We need the cover that closes the lowest visible part of a round hospital robot and carries its two contact bumpers. Heights are from the floor, radii from the robot's axis.

- Eight M4 threads face down at radius 255, height 63, at 10, 65, 115 and 155° each side of the front.
- A skirt hangs below height 60; its top flange spans radius 231 to 243.
- A trim band of outside radius 266.7 stands inside the top edge, from height 111 up, and shows from 121.
- The cover above has radius 270.
- The bumper strips are 22 high, centred at 95, front and back, each with one lead at its middle.
- Four castors, omni wheels 100 in diameter and 38 wide that don't swing, turn at x ±115, y ±150 on axles that lie across the robot, 50 high.

The 81 kg robot touches obstacles at 0.08 m/s. Floors are mopped and covers wiped with peroxide. 300 a year.

The ring has to be a smooth backing for the bumpers and a shelf for the skirt, so I make it one shallow dish: a wall with an inward flange at its foot. At 300 a year vacuum-formed ABS sheet suits that shape and needs only a simple tool. The draw, 75 mm deep with its trimming waste, stretches the sheet to about 1.5 times its area, so it starts at 4.5 mm to leave the 3 mm wall that is drawn.

The wall runs from radius 268.5 at the foot towards 270.3 at height 135, about 1.4° of draft, and is trimmed at 121. That leaves its inside at 266.7 at height 111, where the trim band is cemented. The outside foot corner has an 8 mm radius.

The flange is routed out to radius 231, in line with the skirt's. The castors reach beyond that circle, so four 50 mm round notches make way for them. Eight 4.5 mm holes take screws from below, where none shows. Two 5 mm holes at height 95 pass the bumper leads straight inward behind the strips.

The part in FreeCAD (millimetres):

```python
"""Bumper ring."""

import math

import FreeCAD as App
import Part
from FreeCAD import Vector

CLEAR = {3: 3.4, 4: 4.5, 5: 5.5, 6: 6.6, 8: 9}  # ISO 273 medium
WALL = 3  # of every formed cover
BASE_R = 270
RING_Z = 60
BAND_Z = (121, 160)
FLOOR_HOLE_R = 231
RING_LINE = [(0, RING_Z), (268.5, RING_Z, 8), (270.3, 135)]
RING_SCREW_R, RING_SCREWS = 255, [side * a for side in (-1, 1) for a in (10, 65, 115, 155)]
BUMPER_Z = (84, 106)
CASTOR_NOTCH, CASTOR_NOTCHES = 50, (234, 358)  # in the flanges of skirt and bumper ring


def sin(degrees):
    return math.sin(math.radians(degrees))


def cos(degrees):
    return math.cos(math.radians(degrees))


def tan(degrees):
    return math.tan(math.radians(degrees))


def polar(radius, bearing):
    return radius * sin(bearing), -radius * cos(bearing)


def ring_section():
    """The section of the ring, from the axis to the top of its leaning wall."""
    (start_r, _), (corner_r, _, bend), (end_r, end_z) = RING_LINE
    lean = math.degrees(math.atan2(end_r - corner_r, end_z - RING_Z))

    def wall_point(z, gap):
        return Vector(corner_r + (z - RING_Z) * tan(lean) - gap / cos(lean), 0, z)

    # both bends share one centre
    centre = wall_point(RING_Z + bend, bend)

    def bend_points(radius):
        return [centre + Vector(radius * cos(a), 0, radius * sin(a)) for a in (-90, -(90 + lean) / 2, -lean)]

    outer, inner = bend_points(bend), bend_points(bend - WALL)
    floor, floor_top = Vector(start_r, 0, RING_Z), Vector(start_r, 0, RING_Z + WALL)
    top_outer, top_inner = wall_point(BAND_Z[0], 0), wall_point(BAND_Z[0], WALL)
    curves = [
        Part.LineSegment(floor, outer[0]),
        Part.Arc(*outer),
        Part.LineSegment(outer[2], top_outer),
        Part.LineSegment(top_outer, top_inner),
        Part.LineSegment(top_inner, inner[2]),
        Part.Arc(*inner[::-1]),
        Part.LineSegment(inner[0], floor_top),
        Part.LineSegment(floor_top, floor),
    ]
    return Part.Face(Part.Wire([c.toShape() for c in curves]))


def floor_opening():
    x, y = CASTOR_NOTCHES[0] / 2, CASTOR_NOTCHES[1] / 2
    # turned so that the cylinder's seam falls in a notch
    hole = Part.makeCylinder(FLOOR_HOLE_R, 2 * RING_Z)
    hole.rotate(Vector(0, 0, 0), Vector(0, 0, 1), math.degrees(math.atan2(y, x)))
    notches = [
        Part.makeCylinder(CASTOR_NOTCH / 2, 2 * RING_Z, Vector(i * x, j * y, 0))
        for i in (-1, 1)
        for j in (-1, 1)
    ]
    return [hole] + notches


ring = ring_section().revolve(Vector(0, 0, 0), Vector(0, 0, 1), 360)

screw_holes = [
    Part.makeCylinder(CLEAR[4] / 2, WALL + 3, Vector(*polar(RING_SCREW_R, a), RING_Z - 2))
    for a in RING_SCREWS
]
lead_holes = [
    Part.makeCylinder(5 / 2, WALL + 5, Vector(*polar(BASE_R + 2, a), sum(BUMPER_Z) / 2), Vector(*polar(-1, a), 0))
    for a in (0, 180)
]  # bumper leads

result = ring.cut(floor_opening() + screw_holes + lead_holes)
Part.show(result)
```
